- Carries two cameras inside the turning head of a patrol robot, both looking the same way through fixed windows.
- Datum: the pan axis and the top of the turntable, in mm.
- Thermal camera: 44 square, 150 g, lens axis 31.7 up. Video camera: 38 square, 90 g, lens axis 82.7 up. Their flat backs stand 20 ahead of the pan axis; each has two M3 threads on a diagonal, at (−15, −15) and (15, 15), and its lead leaves from the middle of the back.
- Turntable: clearance holes over M4 threads, 26 from the axis, to the left, to the right and behind.
- The leads come up through the pan axis in a rubber grommet for a 12 mm hole.
- A kerb landing gives about 10 g, or 24 N on both cameras.
- Dry, closed head; 25 a year.

Two backs in one plane and a flat turntable ask for an angle, so I fold one from 2.28 mm 5052. The upright's front face is 20 mm ahead of the axis and rises to 104.7 mm, just past the video camera's upper edge. Both cameras screw to the same face, which keeps their views parallel without adjustment.

The part is 68 mm wide, so the foot reaches 8 mm beyond the side screws' centres. At 10 g the cameras put 24 N × 51 mm = 1.2 N m on the fold, about 21 MPa. Thinner sheet would hold too, but would let the picture shake more.

Behind each camera a 14 mm hole lets the lead out backward, toward the grommet's hole in the foot. Three 4.5 mm holes fix the foot. The blank is laser-cut, folded with a 3 mm inner radius and tumbled, which takes off edges that could cut a lead.

CAD program (CadQuery, mm):

```python
"""Camera bracket. x runs forward from the pan axis, y to the left and z up; z = 0 lies 60.28 below the turntable's top."""

import math
import cadquery as cq

WALL = 2.28
WALL_R = 3
CLEAR = {2.5: 2.9, 3: 3.4, 4: 4.5, 5: 5.5, 6: 6.6, 8: 9, 12: 12.5}
SPINDLE_TOP = (50, 58)
SPINDLE_SCREW_R = 26
TABLE_TOP = SPINDLE_TOP[1] + WALL
WINDOWS = {"thermal": (92, 40), "video": (143, 30)}  # height and clear diameter
CAMERA_BACK = 20
CAMERA_SCREWS = [(-15, -15), (15, 15)]
GROMMET_HOLE = 12


def ring_of(radius, count, start=0):
    """Points evenly spaced on a circle."""
    return [(radius * math.cos(math.radians(start + 360 * k / count)), radius * math.sin(math.radians(start + 360 * k / count))) for k in range(count)]


def holes(plane, diameter, spots):
    """Holes at these spots, through the sheet whose middle is this plane."""
    return cq.Workplane(plane).pushPoints(spots).circle(diameter / 2).extrude(WALL, both=True)


SPINDLE_SCREWS = ring_of(SPINDLE_SCREW_R, 4)

foot, back = TABLE_TOP + WALL / 2, CAMERA_BACK - WALL / 2
rear, top = -SPINDLE_SCREW_R - 8, WINDOWS["video"][0] + 22
inside = (CAMERA_BACK - WALL, TABLE_TOP + WALL)

bracket = (
    cq.Workplane("XZ")
    .polyline([(rear, TABLE_TOP), (CAMERA_BACK, TABLE_TOP), (CAMERA_BACK, top), (inside[0], top), inside, (rear, inside[1])])
    .close()
    .extrude(SPINDLE_SCREW_R + 8, both=True)
    .edges(cq.selectors.NearestToPointSelector((inside[0], 0, inside[1])))
    .fillet(WALL_R)
    .edges(cq.selectors.NearestToPointSelector((CAMERA_BACK, 0, TABLE_TOP)))
    .fillet(WALL_R + WALL)
)

foot_plane = cq.Plane.named("XY", origin=(0, 0, foot))
bracket = bracket.cut(holes(foot_plane, GROMMET_HOLE, [(0, 0)]))
bracket = bracket.cut(holes(foot_plane, CLEAR[4], SPINDLE_SCREWS[1:]))

back_plane = cq.Plane.named("YZ", origin=(back, 0, 0))
for z, _ in WINDOWS.values():
    bracket = bracket.cut(holes(back_plane, 14, [(0, z)]))
    bracket = bracket.cut(holes(back_plane, CLEAR[3], [(across, z + up) for across, up in CAMERA_SCREWS]))

result = bracket
```
